Seven of these plates form the arc chute in each pole of a three-pole breaker. They must draw the arc off the opening contacts, split it and cool it, in faults of up to 65 kA at 480 V. That makes 2,100,000 plates a year, all to one pattern.

In mm, x runs from the chute's middle toward the line end. The plates are stacked at 4 mm pitch between two fibre cheeks, 1 thick, 24.4 long and 21.2 apart. For each plate, one cheek has Ø3.2 holes at x −7.5 and 2.5, the other at x 7.5 and −2.5. The two sides swap for the next plate. The plates must hold the cheeks together.

The moving arm comes from the −x side and swings up as far as the top plate. It is 3 thick, its contact is 4 wide, and its tip reaches x 1.3 when closed. The pocket round the chute is 25.4 wide.

Steel is the natural choice, because an arc is drawn toward magnetic metal. The plates are blanked from 1.5 mm DC01 and zinc plated. At 4 mm pitch this leaves gaps of 2.5 mm, each of which holds a short piece of the arc.

A notch lets the arm through. It is 10 mm wide at the mouth and about 7 mm at the arm's tip, at least 1.5 mm clear of the contact on each side. Beyond the tip it narrows to 2 mm at x 6, so the arc is led away from the arm into solid steel.

Two tabs on each side, 2.5 mm wide, pass through the cheeks. Their diagonal of 2.9 mm fits the 3.2 mm holes. Spread to 4 mm outside, they lock the stack and make it 24.8 mm across, within the pocket.

The tabs on one side are offset against those on the other. Turned over, the same plate therefore fits the next row, and one die serves all.

The model, in CadQuery:

```python
"""Arc plate."""

import cadquery as cq

SIDES = (-1, 1)
FIBRE_T = 1
CHUTE_L = 24.4
CHUTE_W = 21.2
PLATE_T = 1.5
TABS = (-7.5, 2.5)
TAB_W = 2.5
TAB_HEAD = 4
TAB_PROUD = 0.8

x, y = CHUTE_L / 2 - 0.6, CHUTE_W / 2
out = y + FIBRE_T

notch = (
    cq.Workplane("XY")
    .polyline([(-x, -5), (2, -3.5), (6, -1), (6, 1), (2, 3.5), (-x, 5)])
    .close()
    .extrude(PLATE_T)
)

blank = (
    cq.Workplane("XY")
    .rect(2 * x, 2 * y)
    .extrude(PLATE_T)
    .cut(notch)
    .edges("|Z")
    .edges(cq.selectors.BoxSelector((1, -4, 0), (3, 4, PLATE_T)))
    .fillet(2)
    .edges("|Z")
    .edges(cq.selectors.BoxSelector((5, -2, 0), (7, 2, PLATE_T)))
    .fillet(0.8)
    .edges("|Z and (<X or >X)")
    .fillet(1)
)

# The four spread tabs: a neck through the fibre and a wider head beyond it
necks = (
    cq.Workplane("XY")
    .pushPoints([(s * tab, s * (y + FIBRE_T / 2)) for s in SIDES for tab in TABS])
    .rect(TAB_W, FIBRE_T)
    .extrude(PLATE_T)
)
heads = (
    cq.Workplane("XY")
    .pushPoints([(s * tab, s * (out + TAB_PROUD / 2)) for s in SIDES for tab in TABS])
    .rect(TAB_HEAD, TAB_PROUD)
    .extrude(PLATE_T)
)

result = blank.union(necks).union(heads)
```
